Two of these a year, please. Each joins the level mounting plate of an underwater gripper to an upright strut beside it.

Count from the middle of the part's seat on the plate. The plate is 6.35 mm aluminium with 5.5 mm holes at 10 mm fore and aft. Its arm narrows toward the rear and ends 33 mm aft, where it is 22 mm wide. The strut is also 6.35 mm aluminium. Its inner face stands 10 mm outboard, with 5.5 mm holes 22 mm fore and aft, 7 mm above the plate. All screws are M5 × 16, put in from below the plate and from outside the strut.

The gripper with its load weighs 3.3 kg, centred 225 mm ahead. Shared by two, that is 3.6 N m on each joint. It must suit port and starboard. Fresh and salt water.

The joint turns a corner between two plates, and every screw comes from outside, so the threads belong in this part. A solid aluminium block does it, milled from bar and anodised against salt water.

It measures 20 × 62 × 14 mm. The length carries the strut's screws 44 mm apart, where 3.6 N m loads each in shear with about 82 N. The plate's screws, 20 mm apart, are pulled with about 180 N, which is little for M5.

Two threads run right through from below. The two in the side are 11.5 mm deep, more than the 9.65 mm of screw that enters. Their drill goes on to 14.7 mm, past the block's middle, so the two pairs must not share a place along it. Their axes lie 12 mm apart, which leaves 7 mm of metal between holes. The holes are symmetric fore and aft, so the same block turned round fits the other side.

CAD program (build123d, mm):

```python
"""Strut block."""

from build123d import *

PITCH = {3: 0.5, 4: 0.7, 5: 0.8, 6: 1, 8: 1.25, 10: 1.5}  # ISO 261 coarse
BLOCK = (20, 62, 14)
BLOCK_DOWN = 10
BLOCK_SIDE = 22
BLOCK_THREAD = 11.5


def holes(spots, diameter, on=Plane.XY, depth=None):
    """Right through, or to a depth below the plane."""
    with Locations(on), Locations(*spots):
        if depth:
            Cylinder(diameter / 2, depth, align=(Align.CENTER, Align.CENTER, Align.MAX), mode=Mode.SUBTRACT)
        else:
            Hole(diameter / 2)


def tapped(spots, size, depth, on):
    """Blind threads; the tap drill runs on for four pitches."""
    holes(spots, size, on, depth)
    holes(spots, size - PITCH[size], on, depth + 4 * PITCH[size])


def slab(width, length, radius, z0, z1, at=(0, 0), mode=Mode.ADD):
    with BuildSketch(Plane.XY.offset(z0)) as face, Locations(at):
        RectangleRounded(width, length, radius) if radius else Rectangle(width, length)
    extrude(face.sketch, z1 - z0, mode=mode)


width, length, height = BLOCK
with BuildPart() as block:
    slab(width, length, 0, 0, height)
    holes([(0, -BLOCK_DOWN), (0, BLOCK_DOWN)], 5)
    tapped([(-BLOCK_SIDE, height / 2), (BLOCK_SIDE, height / 2)], 5, BLOCK_THREAD, Plane.YZ.offset(width / 2))

result = block.part
```
